Behind each rotor's motor, a cam and a slotted disc spin at up to 3,200 rpm beside a small lever and air cylinder. Tubes and cables hang close by, and a fitter's hands may come near. We want a guard over all this: two a machine, 300 a year.

Measure from the motor's rear face and the shaft axis, seen from the machine's front. The moving parts reach 42 mm rearward. A bracket on the motor offers two flanges, their outer faces 62 mm above and 107 mm below the axis. Each has two M4 threads, 20 mm behind the datum, 5 and 45 mm to the right. The bracket reaches 62 mm to the right; its sensor tab ends 57 mm to the left.

The cylinder and the cables leave on the left. The drain pipe passes 76 mm behind the datum, and motor and bracket sway by 4 mm. It is dry there.

A cover on the bracket moves with the motor, so the clearance inside stays the same however the drive sways. It is a shallow tray in 1.21 mm 304, laser-cut and folded, with a back and four skirts. A left side left open for cylinder and cables would not keep fingers out: above and below the sensor's tab it would leave gaps 33 mm wide, and the disc's rim spins some 30 mm inside. So there is a skirt there too, 38 mm deep like the others, with two notches that are open toward the motor. The lower one, 30 mm wide, takes the 20 mm cylinder, whose axis lies 80 mm below the shaft's, and the lead of the cylinder's switch. The upper one, 8 mm wide, takes the sensor's lead, which is plugged in before the cover goes on. Beside the cylinder, too, at most 8 mm stays open, so no finger reaches the disc through either notch. Nylon edging, pushed on where the leads lie, keeps the sheet from chafing them. A finger can still come round the bracket's base from the front, so a yellow label on the back, beside the drain pipe, warns to lock the power off, and to wait until the disc stands still, before reaching in.

The back's outer face stands 46 mm behind the motor. Inside, 2.8 mm remains to the spinning parts, and outside, 76 - 46 - 4 = 26 mm to the drain pipe at full sway. On the left the back runs 3 mm past the sensor's tab before it folds, and so covers the sensor too; the skirt there clears the tab by 4.3 mm.

The upper and lower skirts lie flat against the bracket's flanges. Four 4.5 mm holes in them match the M4 threads, so the screws go in from above and below, away from the cam. All four skirts stop 8 mm short of the motor's face, clear of the bracket's base. They also stiffen the thin back.

The model, in CadQuery:

```python
"""Positioner shroud. Seen from the machine's front, x points down and y to the left; z points rearward along the shaft's axis, from 0 on the motor's rear face."""

import math
import cadquery as cq

X, Y, Z = cq.Vector(1, 0, 0), cq.Vector(0, 1, 0), cq.Vector(0, 0, 1)

GA18, GA16, GA13, GA11 = 1.21, 1.52, 2.28, 3.04  # stainless sheet
BEND = {GA18: 1.3, GA16: 1.6, GA13: 2.5, GA11: 4}  # inside radius by thickness
BRACKET_X = (-55, 100)
BRACKET_Y = (-62, 50)
SHROUD_Z = 46
BRACKET_FOLD = BEND[GA11] + GA11
SENSOR_TAB_Y = BRACKET_Y[1] + BRACKET_FOLD
SHROUD_X = (BRACKET_X[0] - BRACKET_FOLD - GA18, BRACKET_X[1] + BRACKET_FOLD + GA18)
SHROUD_SCREWS = [(y, 20) for y in (-45, -5)]
LEFT_NOTCHES = [(-22, 8, 38), (76.5, 30, 37)]  # middle, width, closed end: for the sensor's lead, and for the cylinder with its switch's lead


def fold(thickness):
    """How far a square bend reaches beyond the flat."""
    return BEND[thickness] + thickness


def flange(at, out, up, width, thickness, leg):
    """A bend that starts at the middle of an edge of the sheet's outer face, runs out, turns up, and goes on by leg."""
    inner, outer = BEND[thickness], fold(thickness)
    s = math.sqrt(0.5)
    return (
        cq.Workplane(cq.Plane(origin=at, xDir=out, normal=out.cross(up)))
        .moveTo(0, 0)
        .threePointArc((outer * s, outer - outer * s), (outer, outer))
        .lineTo(outer, outer + leg)
        .lineTo(inner, outer + leg)
        .lineTo(inner, outer)
        .threePointArc((inner * s, outer - inner * s), (0, thickness))
        .close()
        .extrude(width / 2, both=True)
    )


(left, right), bottom, top, reach = SHROUD_X, BRACKET_Y[0], SENSOR_TAB_Y + 3, fold(GA18)
leg = SHROUD_Z - reach - 8

screw_holes = (
    cq.Workplane("YZ", origin=(left, 0, 0))
    .pushPoints(SHROUD_SCREWS)
    .circle(4.5 / 2)
    .extrude(right - left)
)

# The left skirt's notches are open toward the motor, so that the cover goes on over cylinder and leads
left_skirt = flange(((left + right) / 2, top, SHROUD_Z), Y, -Z, right - left - 2 * reach, GA18, leg)
for middle, width, end in LEFT_NOTCHES:
    notch = cq.Workplane("XZ", origin=(middle, top + reach, 0)).slot2D(2 * end, width, 90).extrude(reach, both=True)
    left_skirt = left_skirt.cut(notch)

# The back's outer face carries the warning label, beside the drain pipe
result = (
    cq.Workplane("XY")
    .box(right - left - 2 * reach, top - bottom, GA18, centered=False)
    .translate((left + reach, bottom, SHROUD_Z - GA18))
    .union(flange((left + reach, (top + bottom) / 2, SHROUD_Z), -X, -Z, top - bottom, GA18, leg))
    .union(flange((right - reach, (top + bottom) / 2, SHROUD_Z), X, -Z, top - bottom, GA18, leg))
    .union(flange(((left + right) / 2, bottom, SHROUD_Z), -Y, -Z, right - left - 2 * reach, GA18, leg))
    .union(left_skirt)
    .cut(screw_holes)
)
```
